Four small brackets hang a drone's spray tank between its legs. The same bracket must fit all four corners.

Datum: the top of a round boss on the tank's shoulder, on the boss's axis, with x toward the leg and z up. The boss has an M5 thread, is 19 mm across at the top, and stands 8 mm above the tank. From the leg an ear 14 mm wide reaches in, centred on y = 0, and ends about 18 mm from the datum. It has two 4.5 mm cross holes along y, at x = 25.6, z = 1.2 and at x = 35.0, z = 4.6.

With a full tank and the batteries on top, a 3 g landing loads each bracket with 170 N. Pesticide and fertiliser run down over it. The tank must come off with ordinary hand tools. 800 a year.

The ear has to be held from both sides and the boss from above, which makes a U: a base on the boss and a cheek on each side of the ear. It is cut by laser from 1.5 mm sheet and bent twice, with no tool of its own. I take stainless 304 because fertiliser would soon find a scratch in coated mild steel.

The base is 22 mm long with a 5.5 mm hole for the M5 screw. The cheeks stand 14 mm apart inside and 16 mm high, and run on past the base to the two bolt holes.

They are weakest just beyond the base, where each is about 10 mm high. There 170 N at 16 mm gives some 53 MPa. The lower edge of the cheeks starts 5 mm up, above the bend, so the bend ends cleanly with the base. Round the holes the cheeks are 11 mm wide and stay clear of the tank's shoulder.

The model, in OpenSCAD:

```openscad
// Tank hanger.

$fn = 96;
eps = 0.01;

CLEAR_4 = 4.5;
CLEAR_5 = 5.5;
TRACK = 592;
LEG_LEAN = 20;
FOAM_D = 36;
SKID_Z = FOAM_D / 2;
BRACE_AT = 302;
BRACE_EAR_W = 14;
BRACE_BOLTS_X = [-31, -21];
TANK_SHELF = 282;
BOSS_H = 8;
HANGER_BOSS_X = 138;
HANGER_T = 1.5;
HANGER_L = 22;
HANGER_H = 16;
HANGER_EYE_R = 5.5;
HANGER_RELIEF = 5;
HANGER_Z = TANK_SHELF + BOSS_H;
HANGER_EYES = [for (x = BRACE_BOLTS_X)
    [TRACK / 2 - BRACE_AT * sin(LEG_LEAN) + x * cos(LEG_LEAN) - HANGER_BOSS_X,
     SKID_Z + BRACE_AT * cos(LEG_LEAN) + x * sin(LEG_LEAN) - HANGER_Z]];


// A flat-topped profile with its two bottom corners rounded.
module trough(width, bottom, top, r) {
    hull() {
        for (side = [-1, 1])
            translate([side * (width / 2 - r), bottom + r])
                circle(r);
        translate([-width / 2, bottom + r])
            square([width, top - bottom - r]);
    }
}


// A U of sheet along x, standing on z = 0.
module channel(inside, height, t, length) {
    rotate([90, 0, 90])
        linear_extrude(length, center = true)
            difference() {
                trough(inside + 2 * t, 0, height, 2 * t);
                trough(inside, t, height + eps, t);
            }
}


module hanger_cheek() {
    near = HANGER_EYES[0];
    far = HANGER_EYES[1];
    difference() {
        union() {
            // The root runs eps into the channel's wall.
            polygon([
                [HANGER_L / 2 - eps, HANGER_RELIEF],
                [HANGER_L / 2 + 3, HANGER_RELIEF],
                [near.x, near.y - 4],
                far,
                [far.x, far.y + HANGER_EYE_R],
                [HANGER_L / 2, HANGER_H],
                [HANGER_L / 2 - eps, HANGER_H]
            ]);
            hull()
                for (eye = HANGER_EYES)
                    translate(eye) circle(HANGER_EYE_R);
        }
        for (eye = HANGER_EYES)
            translate(eye) circle(d = CLEAR_4);
    }
}


module hanger() {
    difference() {
        union() {
            channel(BRACE_EAR_W, HANGER_H, HANGER_T, HANGER_L);
            for (y = [-BRACE_EAR_W / 2, BRACE_EAR_W / 2 + HANGER_T])
                translate([0, y, 0])
                    rotate([90, 0, 0])
                        linear_extrude(HANGER_T)
                            hanger_cheek();
        }
        translate([0, 0, -eps])
            cylinder(d = CLEAR_5, h = HANGER_T + 2 * eps);
    }
}


hanger();
```
